Each wing of our survey drone plugs onto a plate bonded to the fuselage. Positions are given as distance behind the leading edge / height above the wing's flat underside, in mm.

The outline follows the wing root: 298 long, 38 high at most, 3 at the trailing edge. Glued through it are two carbon tubes, 20 diameter at 75/12 and 14 at 188/9, and a catch housing 20 x 9.1 at 119/24, its front raised 3 degrees. A 30 x 10 socket at 162/15 is held by M2 screws at 162/6, 152/24 and 172/24, with their heads on the plate's outer face. The wing's own rib closes flat against the plate: it has 4.6 holes for those heads, and screw heads of its own, 4 across and 1.6 high, at 162/24, 152/6 and 172/6.

The tubes carry the lift. The plate holds the catch against about 50 N of outward pull. Weight counts. We need 800 a year, and one shape should serve both sides.

The tubes take the bending, so the plate mainly holds things in place and gives the wing a flat face to close on. I rout it from 2 mm phenolic laminate. A flat part with straight-through holes can be turned over, so one shape serves left and right.

Tubes, socket and catch housing get 0.1 to 0.2 mm of play in their openings for glue. The socket's own screws pass through 2.4 mm holes, and their heads sink into the holes in the wing's rib. The wing's screw heads sink into three 4.6 mm holes; at 1.6 mm high they disappear within the plate, and the two faces meet flat.

Four more holes, 10 to 22 mm across, lighten the nose and the tail end, where nothing is attached. I keep about 4 mm of laminate or more round each of them. Square inside corners have cutter reliefs, so that the socket and housing seat fully.

CAD program (CadQuery, mm):

```python
"""Wing plate, drawn flat: x runs forward from the leading edge, so that places behind it are negative, and y up from the wing's flat underside.

The y and z of the places listed below are the plate's x and y; its thickness is centred on z = 0.
"""

import math
import cadquery as cq


def sin(degrees):
    return math.sin(math.radians(degrees))


def cos(degrees):
    return math.cos(math.radians(degrees))


def tan(degrees):
    return math.tan(math.radians(degrees))


PLATE = 2
GLUE = 0.1  # play of a bonded seat
M2_CLEAR = 2.4
M2_HEAD_ROOM = 4.6
ROUTER_D = 2  # the cutter of the laminate plates
EDGE = 3  # thickness of the trailing edges
LOW_SKIN = 3
PLUG_EARS = [(0, 9), (10, -9), (-10, -9)]
ROOT_HOLES = [(-24, 13, 16), (-47, 17, 22), (-212, 12, 14), (-234, 9, 10)]  # y, z and diameter: they lighten the wing's root rib and its plate


class WING:
    """One wing panel: x from the root seam, y from the root leading edge, z from its flat underside."""

    CHORD, SET, RISE, FLAT = 298, 2, 0.096, 0.1  # the section is 13% thick and flat from 10% of the chord
    SPARS = [(-75, 18), (-188, 12)]  # y, diameter
    CATCH_Y = -120
    PLUG, PLUG_Y, PLUG_Z = (30, 10), -162, 15


CATCH_TILT = 3
CATCH_HALF = 10
CATCH_RIM = -8.4
CATCH_FLOOR = -15.5


def chord_z(p, y):
    """Height of the chord plane, where a panel's mould parts."""
    return EDGE / 2 + (y + p.CHORD) * tan(p.SET)


def top_z(p, y):
    """Height of the aerofoil's upper side."""
    s = max(-y, 0) / p.CHORD
    return chord_z(p, y) + p.RISE * p.CHORD * math.sqrt(s) * (1 - s) * (1 + 0.15 * s) / 0.405 + EDGE / 2 * s


def foil(p):
    """The aerofoil: arched above, with a round entry and a flat behind it below."""
    upper = [(y, top_z(p, y)) for y in (-p.CHORD * (k / 12) ** 2 for k in range(13))]
    entry = [(y, chord_z(p, y) * (1 - sin(15 * k))) for k, y in enumerate(-p.CHORD * p.FLAT * (1 - cos(15 * k)) for k in range(7))]
    return (
        cq.Workplane("XY")
        .spline(upper, parameters=list(range(13)))
        .lineTo(-p.CHORD, 0)
        .lineTo(*entry[-1])
        .spline(entry[::-1], parameters=list(range(7)))
        .wire()
    )


def spar_z(d):
    return LOW_SKIN + d / 2


def socket(width, height):
    """Cutter of a square socket, relieved where the router's cutter runs into its corners, so that a tab goes home."""
    inset = (ROUTER_D / 2 - 0.05) / math.sqrt(2)
    return (
        cq.Workplane("XY")
        .box(width, height, 2 * PLATE)
        .rarray(width - 2 * inset, height - 2 * inset, 2, 2)
        .circle(ROUTER_D / 2 + 0.05)
        .extrude(PLATE, both=True)
    )


p = WING

piece = foil(p).extrude(PLATE / 2, both=True)

for y, d in p.SPARS:
    piece = piece.pushPoints([(y, spar_z(d))]).circle((d + 2 + GLUE) / 2).cutThruAll()

piece = piece.cut(socket(p.PLUG[0] + GLUE, p.PLUG[1] + GLUE).translate((p.PLUG_Y, p.PLUG_Z, 0)))

low, top = CATCH_FLOOR - 2 - GLUE, CATCH_RIM + GLUE
piece = piece.cut(
    socket(2 * (CATCH_HALF + GLUE), top - low)
    .translate((0, (low + top) / 2, 0))
    .rotate((0, 0, 0), (0, 0, 1), CATCH_TILT)
    .translate((p.CATCH_Y, top_z(p, p.CATCH_Y), 0))
)

for y, z, d in ROOT_HOLES:
    piece = piece.pushPoints([(y, z)]).circle(d / 2).cutThruAll()

for side, d in ((-1, M2_CLEAR), (1, M2_HEAD_ROOM)):
    ears = [(p.PLUG_Y + y, p.PLUG_Z + side * z) for y, z in PLUG_EARS]
    piece = piece.pushPoints(ears).circle(d / 2).cutThruAll()

result = piece
```
